- Guides the sliding stem of an air-operated valve, and lines up the air cylinder with it.
- Datum: outer face of the tube cap, z toward the valve.
- Stem: stainless, 11.94 mm, slides 22.5 mm about 20 times a day.
- Tube cap: 15 mm bore from z = 0 to 7 mm. A 1.5 mm vent in its face, 10.5 mm from the axis, must stay open.
- Bellows: 15 mm inside, from z = 8 mm on. It must not be touched.
- A disc on the stem comes back to z = 27.5 mm.
- Pipe flange: 17.1 mm bore, z = -2 to -4 mm. Cylinder head: 17 mm bore, z = -4 to -6.5 mm. Both are centred by this part.
- With the gate blocked, the stem is pushed sideways with 580 N at z = 60 mm.
- Room air; the valve is baked at 200 °C. 400 needed yearly.

The side load acts well beyond any place where the stem can be held, so the guide should be as long as the room allows. Mine runs from z = -6 to 27 mm, 33 mm in all, and stops 0.5 mm short of the stem's disc. The 12 mm bore gives 0.06 mm of play. Inside the cap the press fit closes the bore by about 0.03 mm, which leaves about 0.03 mm there. The stem still slides, but the bore must not be turned under 12 mm.

It is turned from phosphor bronze, because a stainless stem in a stainless bore could gall.

Three outside diameters do three jobs:

- 15.04 mm is pressed into the cap's 15 mm bore.
- 14.2 mm reaches into the bellows with 0.4 mm to spare all round. The wall there is 1.1 mm.
- The 16.96 mm collar stops the bush against the cap. It then reaches through the pipe flange and 2 mm into the cylinder head, so cylinder and stem share one centre.

The collar's edge lies 8.5 mm from the axis. The vent begins at 9.75 mm and stays open.

CAD program (build123d, mm):

```python
"""Guide bush."""

from build123d import *

ROD_BORE = 12
CAP_T = 8
BUSH_D, BUSH_NOSE_D, BUSH_L = 15, 14.2, 27
REGISTER_D, REGISTER_L, REGISTER_PLAY = 17, 6, 0.04  # the bush's collar, which centres pipe flange and cylinder head


def half_section(points):
    """The sketch of a turned piece, from (radius, z) corners."""
    with BuildSketch(Plane.XZ) as section:
        Polygon(*points, align=None)
    return section.sketch


COLLAR_R = (REGISTER_D - REGISTER_PLAY) / 2
BUSH_OUTSIDE = [(COLLAR_R, -REGISTER_L), (COLLAR_R, 0), (BUSH_D / 2 + 0.02, 0), (BUSH_D / 2 + 0.02, CAP_T - 1),
                (BUSH_NOSE_D / 2, CAP_T), (BUSH_NOSE_D / 2, BUSH_L - 1), (BUSH_NOSE_D / 2 - 0.3, BUSH_L)]

with BuildPart() as bush:
    revolve(half_section([(0, -REGISTER_L), *BUSH_OUTSIDE, (0, BUSH_L)]))
    Hole(ROD_BORE / 2)

result = bush.part
```
